A knob at the front of a grinder drives a pinion at the back through this shaft, turned to and fro by hand all day. Distances run from the shaft's front end. The knob covers the first 36 mm, with its M6 set screw at 6. A collar with a set screw at 41.3 limits end play. Two oil-filled bushes, bore 12 and 20 long, carry the shaft at 61 to 81 and 235 to 255. The pinion's teeth are centred at 268.5, and its set screw is at 281.5; its hub ends at 287. All three parts have 12 mm bores and must come off for service. The hand may push 50 N sideways at the knob, and the teeth return about 47 N. 300 shafts a year.

Strength is no problem at 12 mm: 50 N at the knob's middle, 44 mm ahead of the first bush, is 2.2 N·m and 13 MPa. So the shaft keeps one diameter from end to end, and bushes, collar, knob and pinion all slide on from its ends.

It is bright C45 bar, faced to 287 and ground centreless to 11.96. That leaves 0.04 for running in the bushes.

Each set screw gets a flat, 8 long and about 1 mm deep. The screw then drives on the flat instead of on friction, and the burr that it raises lies below the round, so the parts still pull off and the bushes aren't scored. All three flats face the same way and are milled in line. Chamfers of 0.8 lead the ends into the bushes.

CAD program (FreeCAD, mm):

```python
"""Traverse shaft. Along z from the knob's end, with a flat for each set screw."""

import FreeCAD as App
import Part
from FreeCAD import Vector

FIT = 0.04  # running clearance, off the shaft
SADDLE_X = (-167, 135)
PLATE_T = 15
PLATE_FRONT = SADDLE_X[0] - PLATE_T
PINION_HUB = (26, 11)
RACK_X = 40.5
RACK_SIDE = 15
TRAVERSE_D = 12
TRAVERSE_X = (-228, 59)
KNOB_SCREW_X = -222
COLLAR_X = (-191.2, PLATE_FRONT - 0.2)
PINION_SCREW_X = RACK_X + RACK_SIDE / 2 + PINION_HUB[1] / 2
SHAFT_FLAT = 5
SHAFT_FLAT_W = 8


def mid(span):
    return (span[0] + span[1]) / 2


def length(span):
    return span[1] - span[0]


def about(size, centre=0):
    return centre - size / 2, centre + size / 2


def block(x, y, z):
    return Part.makeBox(length(x), length(y), length(z), Vector(x[0], y[0], z[0]))


shaft = Part.makeCylinder((TRAVERSE_D - FIT) / 2, length(TRAVERSE_X))
shaft = shaft.makeChamfer(0.8, [e for e in shaft.Edges if isinstance(e.Curve, Part.Circle)])
for x in (KNOB_SCREW_X, mid(COLLAR_X), PINION_SCREW_X):
    shaft = shaft.cut(block((SHAFT_FLAT, TRAVERSE_D), about(TRAVERSE_D), about(SHAFT_FLAT_W, x - TRAVERSE_X[0])))

result = shaft
Part.show(result)
```
